A drone's removable battery is switched on with a fingertip at its end cap. We need the soft key between finger and switch, 100,000 a year. The datum is the inside face of the cap, on the key's axis. The cap is 1.4 mm thick there, with a 6.3 mm round hole. Behind it, 4.5 mm in, lies a circuit board with a small push switch on the axis, its top 2.3 mm above the board.

The key has to stay put without glue or screws, since the board is simply screwed up behind it. It must return by itself, and keep dust off the switch. Screw bosses leave a radius of 6 mm free round the axis. The pack is carried in pockets and used between 0 and 40 °C.

One piece of silicone can be button, spring and dust seal at once. It is pressed in a two-part mould that parts at the shoulder.

The button is 6.0 mm across, 0.15 clear of the hole all round, and stands only about 0.3 mm proud of the cap, so a pocket is unlikely to press it. Behind the cap it widens to 9 mm; that shoulder can't pass the hole. A skirt about 0.8 mm thick at its foot runs down to the board, so that cap and board hold the key between them and the switch is closed in. Nothing would squeeze a skirt just as long as the 4.5 mm gap: a key moulded 0.1 mm short would sit loose and let dust past. So the skirt is moulded 4.8 mm long, and the board's screws press it together by 0.3 mm, about 6%; a key 0.1 mm short is still squeezed by 0.2 mm.

Between button and skirt the roof is 0.6 mm thick. This ring is only about 0.5 mm wide; it has to give when the key is pressed and push it back afterwards. A tapered stem, about 2 mm across at its tip, reaches down to the switch, so the finger's travel goes straight into it. The force to press it depends on the silicone's hardness and is to be tested.

CAD program (FreeCAD, mm):

```python
"""Power key, as moulded. Silicone; z = 0 is the inside of the cap. Its skirt is longer than the gap, so that the board squeezes it, and its stem reaches the switch."""

import math
import FreeCAD as App
import Part
from FreeCAD import Vector

BOARD = 0.8
PACK_BOARD_Y = 64.6
KEY_D = 6.0
KEY_SEAT = 69.9
KEY_SQUEEZE = 0.3  # by which the board presses the skirt together


foot_z = PACK_BOARD_Y + BOARD - KEY_SEAT - KEY_SQUEEZE
top, r = 1.7, 0.5
bend = r * (1 - math.sqrt(0.5))

# (radius, z), from the rounded rim of the cap round to its side
profile = [
    (KEY_D / 2 - r, top), (0, top), (0, -2.2), (1, -2.2), (1.2, -0.6), (3.5, -0.6),
    (3.6, foot_z), (4.4, foot_z), (4.5, 0), (KEY_D / 2, 0), (KEY_D / 2, top - r),
]
points = [Vector(x, 0, z) for x, z in profile]
edges = [Part.LineSegment(a, b).toShape() for a, b in zip(points, points[1:])]
edges.append(Part.Arc(points[-1], Vector(KEY_D / 2 - bend, 0, top - bend), points[0]).toShape())

key = Part.Face(Part.Wire(edges)).revolve(Vector(0, 0, 0), Vector(0, 0, 1), 360)

result = key
Part.show(result)
```
